Two round ears finish the sides of a toy robot's head and cover the openings there. One design must serve left and right, 400,000 a year.

The head is in two halves that close on each ear along its diameter. Measured outward from the head's middle plane, they offer ledges at about 22.1, room 26.2 across, and then their wall with a round hole 23.5 across. The wall's inside is about 23.5 out at the foot of the hole and 25.5 at its top. The ear goes into one half before the other is fitted. It doesn't have to turn, and no mark on it needs to stand upright.

Nothing may reach further than 30 from the middle plane. Fingers will push and pull at it, so it must stay in place without relying on glue. The ear should look like a shallow dish with a rounded rim. Indoor use.

A fully round form answers the left-and-right question: it has no wrong way up, so one mould serves both sides. It is injection moulded in ABS, hollow behind, and every surface opens along the axis, so the tool needs no side cores.

A flange 26 across and 1.3 thick lies between the ledges and the head's wall. The ledges stop a push, and the wall round the hole stops a pull. Since the wall curves away above, the ear can tilt a little before it bears there. The body above it is 23.4 across, which leaves 0.05 a side in the hole, and narrows slightly for draft.

The wall is 1.6, and the dish keeps the same thickness because its back follows its front; a solid disc would sink as it cooled. The dish is 15.6 across and 1.7 deep, inside a small rounded bead. The ear ends about 28.4 from the middle plane, inside the 30 allowed.

The model, in CadQuery:

```python
"""Ear. Z runs outward along its axis, from the flange's inner face, which lies 22.2 from the head's middle plane."""

import cadquery as cq

WALL = 1.6
EAR_R = 11.7
EAR_OUT = 28.4
EAR_DISH_R = 7.8
EAR_DISH = 1.7
EAR_ROOT = 22.2
EAR_LIP = 1.3
EAR_FLANGE = 1.3

high, rim_r, dish = EAR_OUT - EAR_ROOT, EAR_DISH_R + 1.3, EAR_OUT - EAR_ROOT - 0.5
dish_ball_r = (EAR_DISH_R**2 + EAR_DISH**2) / (2 * EAR_DISH)
ear = (
    cq.Workplane("XZ")
    .moveTo(EAR_R - WALL, 0)
    .lineTo(EAR_R + EAR_LIP, 0)
    .lineTo(EAR_R + EAR_LIP, EAR_FLANGE)
    .lineTo(EAR_R, EAR_FLANGE)
    .lineTo(EAR_R - 0.1, high - 1.9)
    .radiusArc((rim_r + 0.3, high - 0.3), -2.2)
    .lineTo(rim_r, dish)
    .radiusArc((EAR_DISH_R, dish), -0.7)
    .radiusArc((0, dish - EAR_DISH), dish_ball_r)
    .lineTo(0, dish - EAR_DISH - WALL)
    .radiusArc((EAR_DISH_R, dish - WALL), -dish_ball_r)
    .lineTo(EAR_R - WALL - 0.7, dish - WALL)
    .lineTo(EAR_R - WALL - 0.1, dish - WALL - 0.7)
    .close()
    .revolve(360, (0, 0, 0), (0, 1, 0))
)

result = ear
```
